A tap-off box is clamped to busbar trunking by two shafts that pass out through its back, one above the trunking and one below. Each needs a bearing that also locates the box. Depths are from the back wall's outer face.
- The wall is 1.52 mm steel with a 16.3 mm hole.
- The steel shaft is 11.1 mm thick and makes quarter turns. Water jets must not get in along it or round the bearing (IP55).
- The trunking is 240 mm high, the shafts 266.4 mm apart. The upper bearing rests on the trunking's edge, 12.7 mm below its axis, and carries 125 N there. The lower one keeps 1 mm clear.
- The trunking's rails lie 8 to 11 mm out. A leg on the shaft turns behind them. With no rail there, it must come to rest on the bearing 0.3 mm short of the rail's back, so that a spring pinches the rail.
- That spring's shim, 12 x 18 mm, bears on the inner end, 5.5 mm inside.
- 4,000 a year.

A steel shaft turns in this part, and water jets can reach it, so I turn it from free-cutting brass. Brass runs well against steel and doesn't rust.

The head is 25.4 mm in diameter, twice the distance from axis to trunking, so the upper bush sits on the rail's edge. It ends 10.7 mm out from the wall, which gives the leg its 0.3 mm of pinch. A 1 mm chamfer leads it past the rail.

An M16 x 1.5 spigot goes through the wall and takes a thin nut, with a 1.5 mm bonded seal under the head. The spigot ends 5.5 mm in, beyond the nut, so the spring's shim bears on the bush itself.

The bore is 11.3 mm. In it a groove of 13.5 mm, 2.1 wide, holds an O-ring of 1.5 mm cord and squeezes it by 0.3 mm, or 20%. The load bends the threaded neck by only 125 x 9.5 / 166 = 7 MPa.

The model, in FreeCAD:

```python
"""Clamp bush. The two bushes straddle the trunking; the upper one carries the weight of the plug end."""

import FreeCAD as App
import Part
from FreeCAD import Vector

SEAT_D = 13.5
SEAT_L = 2.1
STAND_OFF = 8
TRUNK_RAIL = 3
RAIL_BACK, PINCH = STAND_OFF + TRUNK_RAIL, 0.3  # the rails push the shut legs out against their springs
BUSH_D, BUSH_L, SPIGOT_D, SPIGOT_L, SPIGOT_SEAL = 25.4, RAIL_BACK - PINCH, 16, 5.5, 1.5  # M16 x 1.5 spigot on a bonded seal
BUSH_BORE, BUSH_SEAT = 11.3, 6  # bore, and the level of its O-ring
BUSH_NOSE = [(BUSH_D - 2, BUSH_L), (BUSH_D, BUSH_L - 1)]  # diameters and levels, from the tip


def spigoted(nose):
    """A turned piece that is nutted into the back wall, whose outer face is z = 0."""
    outline = [(0, nose[0][1]), *nose, (BUSH_D, SPIGOT_SEAL), (SPIGOT_D, SPIGOT_SEAL), (SPIGOT_D, 0.8 - SPIGOT_L), (SPIGOT_D - 1.6, -SPIGOT_L), (0, -SPIGOT_L)]
    points = [Vector(d / 2, 0, z) for d, z in outline]
    profile = Part.Face(Part.makePolygon(points + points[:1]))
    return profile.revolve(Vector(0, 0, 0), Vector(0, 0, 1), 360)


bore = Part.makeCylinder(BUSH_BORE / 2, SPIGOT_L + BUSH_L + 2, Vector(0, 0, -SPIGOT_L - 1))
seat = Part.makeCylinder(SEAT_D / 2, SEAT_L, Vector(0, 0, BUSH_SEAT))

result = spigoted(BUSH_NOSE).cut(bore).cut(seat)
Part.show(result)
```
